On each side of a quadcopter, the front and rear arms are held only at their roots, by bolts 11 mm apart. This part ties the two arms together further out, so that a knock on one is shared by both.

Positions are in mm from the centre of the four rotors, x outward, y rearward:

- It lies against the flat undersides of the arms' lugs.
- M3 screws come down through the lugs at (125.4, ±94.4) and (132.5, ±99.3). They are driven from above, with nothing held below.
- The ground is 8 below the lugs.
- In flight it sees little: each motor's reaction torque is at most 0.49 N·m. Crashes are the real load, with no figure set.
- It hangs in the rotors' downwash, so it should be narrow.
- 2,000 a year; one design for left and right.

The tie works in its own plane, so a thin flat strip does the job. It is routed from 2 mm carbon and epoxy laminate (T700 fibre, 60 GPa), which leaves 6 mm to the ground for nuts and screw ends.

Two screws at each end, 8.6 mm apart, stop the brace from pivoting on the arm. Their holes are 5 mm, for knurled press nuts, so one driver from above is enough. About 2 mm or more of laminate remains round each nut.

The strip is 10 mm wide at the middle, to block little air, and flares toward the screws through a 60 mm radius. Each flare has a small window. The inner edge is straight. Front and rear halves mirror each other, so the same piece, turned half round, fits the other side.

The part in build123d (millimetres):

```python
"""Side brace."""

import math
from build123d import *

BRACE_T = 2
NUT_SEAT = 5
BRACE_BOLTS = [(125.4, 94.4), (132.5, 99.3)]
BRACE = [(130.1, 32, 60), (138, 109.2, 2.5), (120.1, 96.8, 4)]
BRACE_WINDOW = [(129.7, 72.4, 1.1), (132.2, 72.4, 1.1), (134.7, 94.6, 1.2), (129.7, 91.3, 1.2)]


def outline(corners):
    """A face within corners (x, y) or (x, y, radius)."""
    points, runs = [Vector(*c[:2]) for c in corners], []
    for k, p in enumerate(points):
        radius = corners[k][2] if len(corners[k]) > 2 else 0
        a, b = (points[k - 1] - p).normalized(), (points[(k + 1) % len(points)] - p).normalized()
        half = math.radians(a.get_angle(b)) / 2
        leg = radius / math.tan(half)
        runs.append((p + a * leg, p + (a + b).normalized() * (radius / math.sin(half) - radius), p + b * leg) if leg > 1e-6 else (p,))
    edges = []
    for run, following in zip(runs, runs[1:] + runs[:1]):
        edges += [Edge.make_three_point_arc(*run)] if len(run) == 3 else []
        edges.append(Edge.make_line(run[-1], following[0]))
    face = Face(Wire(edges))
    return face if face.normal_at().Z > 0 else -face


def both_ends(half):
    """The corners of a +y half, and those of its mirror image."""
    return half + [(x, -y, *rest) for x, y, *rest in reversed(half) if y]


with BuildPart() as brace:
    extrude(outline(both_ends(BRACE)), BRACE_T)
    for end in (1, -1):
        extrude(outline([(x, end * y, r) for x, y, r in BRACE_WINDOW]), BRACE_T, mode=Mode.SUBTRACT)
        with Locations(*[(x, end * y) for x, y in BRACE_BOLTS]):
            Hole(NUT_SEAT / 2)

result = brace.part
```
